Three hoses join the underside of a chiller's insulated tank: to the pump, from the load and to the drain. Each needs one of these connectors.

- Datum: upper face of the tank floor, which is stainless 304, 1.21 mm thick, with a 10.2 mm hole. The connector must be tight there, and must not stand up into the tank. On one of the three stands a pipe, 9 mm outside and 7 mm inside.
- Below the floor come 18 mm of foam and a steel deck with a 14 mm hole. The deck's underside is 21.1 mm below the datum.
- Silicone hose, 9 mm bore and 13 mm outside, held by a clip 6 mm wide. Hose and clip must sit wholly below the deck.
- At least 2 L/min; pressure up to 0.3 bar.
- Water with up to 50% glycol, −20 to 25 °C.
- 4,500 a year, three in each chiller.

The connector must reach through floor, foam and deck before the hose can begin, and that sets most of its 40 mm length. The upper 25 mm are a plain 10 mm cylinder, which ends 3.9 mm below the deck. Its shoulder stops the hose there, clear of the sheet.

Then come a seat 10 mm long and 9 mm across, which leaves room for the 6 mm clip, and a barb that rises from 9 to 10 mm. At 0.3 bar the liquid pushes the hose off with only 0.03 × π / 4 × 10² = 2.4 N, so one barb and a clip are enough.

The bore is 7 mm. At 2 L/min the liquid moves at 33,300 / 38.5 = 870 mm/s, which costs little head, and 1 mm of wall remains under the clip.

All of it is round, so it is turned from stainless 304 bar and parted off. The material welds to the 304 floor and withstands glycol. Tumbling takes off burrs that could cut the hose.

CAD program (build123d, mm):

```python
"""Hose stub, drawn upside down: z = 0 is the tip of the barb, z = -40 the end flush with the tank floor's upper face."""

from build123d import *

HOSE_BORE = 9
STUB_L, STUB_D, STUB_BORE, BARB_L, CLAMP_SEAT = 40, 10, 7, 5, 10


def turned(*profile):
    """A solid of revolution from (diameter, z) corners."""
    with BuildPart() as part:
        with BuildSketch(Plane.XZ):
            Polygon(*[(d / 2, z) for d, z in profile], align=None)
        revolve(axis=Axis.Z)
    return part.part


seat_end = -BARB_L - CLAMP_SEAT

result = turned((STUB_BORE, 0), (HOSE_BORE, 0), (STUB_D, 1 - BARB_L), (STUB_D, -BARB_L), (HOSE_BORE, -BARB_L),
              (HOSE_BORE, seat_end), (STUB_D, seat_end), (STUB_D, -STUB_L), (STUB_BORE, -STUB_L))
```
